A robot vacuum drives on two wheels and needs 200,000 tyres a year. Each goes on a PC-ABS hub 16 mm wide, whose rim is a plain drum 60.6 mm across at the inboard face and 61 mm at the outboard face.

The finished wheel must measure 70 mm across, since the gearing and the floor clearance depend on it. A fender stands 36.4 mm from the wheel's axis, and a gearbox 0.7 mm beside the outboard face, so nothing may stand proud there.

Each tyre carries 20 N and passes on up to 0.6 N m. It has to grip dry tiles, wood and short carpet, and the bevelled edges of door sills, in both directions. It mustn't mark floors or creep on the hub.

Grip on smooth floors asks for a soft material, and creep has to be ruled out. TPE moulded straight over the hub answers both. The peak torque is 0.6 N m / 30.5 mm = 20 N, spread over 3,000 mm² of bond, or less than 0.01 MPa. The drum therefore needs no keys.

The base band is about 2.8 mm thick in the middle and slightly thinner at both edges. On it stand 24 sets of blocks, 1.8 mm high in the middle, which bring the wheel to 70 mm. Each set has a chevron in the centre and a block on each shoulder. Their edges catch a sill, and the grooves between them give dust somewhere to go.

Four jaws form the tread and draw out radially. Blocks near a jaw's end stand at an angle to its pull, and the soft material gives way there. Both faces stay flat and flush with the hub, clear of the gearbox.

CAD program (CadQuery, mm):

```python
"""Tyre. Its axis is z, which points outboard; z = 0 is the robot's middle, so the inboard face lies at z = 109.5."""

import cadquery as cq

SIDES = (-1, 1)
TYRE_D = 70
TYRE_X = 109.5
TYRE_W = 16
TREAD = 1.8
TREAD_BLOCKS = 24
HUB_D = 61


def revolved(*profile):
    """A profile of (radius, height) turned about an upright axis; its seam lies askew, clear of other features."""
    solid = cq.Workplane("XZ").polyline(profile).close().revolve(360, (0, 0, 0), (0, 1, 0))
    return solid.rotate((0, 0, 0), (0, 0, 1), 97)


r, mid, half = TYRE_D / 2, TYRE_X + TYRE_W / 2, TYRE_W / 2
tyre = revolved(
    (HUB_D / 2 - 0.2, TYRE_X),
    (r - TREAD - 0.3, TYRE_X),
    (r - TREAD, mid),
    (r - TREAD - 0.3, mid + half),
    (HUB_D / 2, mid + half),
)

chevron = [(1.6, 0), (-0.6, 3.4), (-4.6, 3.4), (-2.9, 0), (-4.6, -3.4), (-0.6, -3.4)]
shoulders = [[(0.8, s * 4.4), (6.2, s * 4.4), (5.6, s * half), (1.4, s * half)] for s in SIDES]
envelope = (
    cq.Workplane("XY", origin=(0, 0, TYRE_X))
    .circle(r)
    .extrude(TYRE_W)
    .rotate((0, 0, 0), (0, 0, 1), 180)
)

blocks = cq.Workplane("YZ", origin=(r - TREAD - 1, 0, mid))
for points in (chevron, *shoulders):
    blocks = blocks.polyline(points).close()
blocks = blocks.extrude(TREAD + 2).intersect(envelope)

for k in range(TREAD_BLOCKS):
    tyre = tyre.union(blocks.rotate((0, 0, 0), (0, 0, 1), 360 * k / TREAD_BLOCKS))

result = tyre
```
